Under the cargo of a hotel robot lies a battery, reached through an opening of 264 x 132 mm with 6 mm corners in a flat metal floor. A flat metal cover, 300 x 168 mm with 8 mm corners, closes it with ten M4 screws: from the opening's middle they stand at x ±141.5 with y 0 and ±75.5, and at x ±47 with y ±75.5. This piece must keep half a litre of spilled drink out of the joint while 39 kg of cargo may stand on the cover, must survive the cover's removal for service, and is needed 200 times a year.

The joint is flat and wide and the screws are up to 94.5 mm apart, so the seal must follow a sheet that bows slightly between them. Soft closed-cell foam does that at low screw force, and its skin of closed cells does not soak up liquid.

The ring copies cover and opening, which leaves a band 18 mm wide on all sides. The screws pass through 4.5 mm holes in the middle of the band, with foam on both sides of each. It is 3 mm thick and squeezed to 2. The cargo adds only 383 N over 15,400 mm², or 0.025 MPa.

Outline, opening and holes are cut in one stroke by a steel-rule die. The ring is stuck to the floor, so it stays in place when the cover comes off. No hard stop sets the 2 mm: the fitter has to tighten the screws evenly to that gap.

CAD program (FreeCAD, mm):

```python
"""Cover gasket."""

import FreeCAD as App
import Part
from FreeCAD import Vector

BATTERY_WAY, COVER, COVER_HOLES = (264, 132), (300, 168), (283, 151)  # opening in the floor, the cover over it, and the spans of its screws
GASKET_T = 3
WAY_R = 6
COVER_R = 8
CLEAR = {3: 3.4, 4: 4.5, 5: 5.5, 6: 6.6, 8: 9}  # ISO 273, medium
SIDES = (-1, 1)


def grid(length, width, x=0, y=0):
    return [(x + a * length / 2, y + b * width / 2) for a in SIDES for b in SIDES]


def rounded_plate(length, width, r):
    plate = Part.makeBox(length, width, GASKET_T, Vector(-length / 2, -width / 2, 0))
    return plate.makeFillet(r, [e for e in plate.Edges if e.BoundBox.ZLength > GASKET_T / 2])


COVER_PATTERN = [*grid(*COVER_HOLES), *grid(COVER_HOLES[0] // 3, COVER_HOLES[1]), *[(s * COVER_HOLES[0] / 2, 0) for s in SIDES]]

gasket = rounded_plate(*COVER, COVER_R).cut(rounded_plate(*BATTERY_WAY, WAY_R))
holes = [Part.makeCylinder(CLEAR[4] / 2, GASKET_T + 2, Vector(x, y, -1)) for x, y in COVER_PATTERN]
gasket = gasket.cut(holes)

result = gasket
Part.show(result)
```
